A grinding head hangs on four M12 studs in front of a flat iron slide. At each stud we need a hollow piece that sets the gap there, so that a fitter can tilt the head by hundredths of a millimetre and then clamp it.

All distances are from the slide's face, along the stud. The head's wall lies from 1 to 30 mm and is tapped M24 x 1.5 around the stud. A slotted lock nut, 38 mm across and 7 thick, goes against the wall's far side. The pocket behind the wall runs to 98 mm; its closed side is 24 mm from the stud's axis, and the opposite side is open for tools. The stud ends at 67 mm and takes a nut 10.8 mm high.

The stud is tightened to 15 kN, and grinding can add 14 kN against the slide. Water and silicon slurry get in. 80 a year.

A hollow screw does both jobs: turned in the head's thread it pushes against the slide, and the stud through its 13.5 mm bore clamps it there. One turn is 1.5 mm, so 0.01 mm is 2.4 degrees.

The thread is 38 mm long, enough for the gap, the wall and the lock nut, which end at 37 mm. After a 3 mm relief comes a collar of 44 mm diameter, 2 mm clear of the pocket's closed side. Six radial holes of 6 mm take a tommy bar, so one always faces the open side. The total length of 53 mm leaves the stud 2 mm beyond its nut, a flange nut 12 mm high.

The chamfered end bears on the slide with 191 mm²: at 29 kN 152 MPa, below stainless 304's yield of about 205. The nut's seat needs more than a plain nut: between the bore's chamfer, 15.5 mm across, and a plain M12 nut's washer face, 16.6 mm across, lie only 28 mm², which the stud's 15 kN presses with about 540 MPa. The collar would yield there and the clamp slacken. So the stud's designer is asked to replace the plain nut with a stainless M12 flange nut, 26 mm across its flange and 12 mm high: it bears out to 23.8 mm, on 256 mm² with 59 MPa. Stainless also stands the water and slurry. It is turned from bar and drilled in a jig.

The part in OpenSCAD (millimetres):

```openscad
// Tilt bush. Hollow push screw, M24 x 1.5, turned by a tommy bar; the stud through it clamps it to the slide.

$fn = 96;

TILT_L = 53;    // this end seats an M12 flange nut; a plain one would crush it
TILT_THREAD = 38;

thread_d = 24;
neck_d = 21.5;
neck_l = 3;
head_d = 44;
inside = 13.5;
c = 1;          // lead-in chamfer

bar_d = 6;      // tommy bar holes
bar_depth = 10;
bar_z = TILT_L - 6;

eps = 0.01;

// Revolves a section of [diameter, z] about z.
module turned(points) {
    rotate_extrude()
        polygon([for (p = points) [p[0] / 2, p[1]]]);
}

difference() {
    turned([
        [inside, c],
        [inside + 2 * c, 0],
        [thread_d - 2 * c, 0],
        [thread_d, c],
        [thread_d, TILT_THREAD],
        [neck_d, TILT_THREAD],
        [neck_d, TILT_THREAD + neck_l],
        [head_d - 2 * c, TILT_THREAD + neck_l],
        [head_d, TILT_THREAD + neck_l + c],
        [head_d, TILT_L - c],
        [head_d - 2 * c, TILT_L],
        [inside + 2 * c, TILT_L],
        [inside, TILT_L - c]
    ]);

    for (angle = [0 : 60 : 300])
        rotate([0, 0, angle])
            translate([head_d / 2 - bar_depth, 0, bar_z])
                rotate([0, 90, 0])
                    cylinder(d = bar_d, h = bar_depth + eps);
}
```
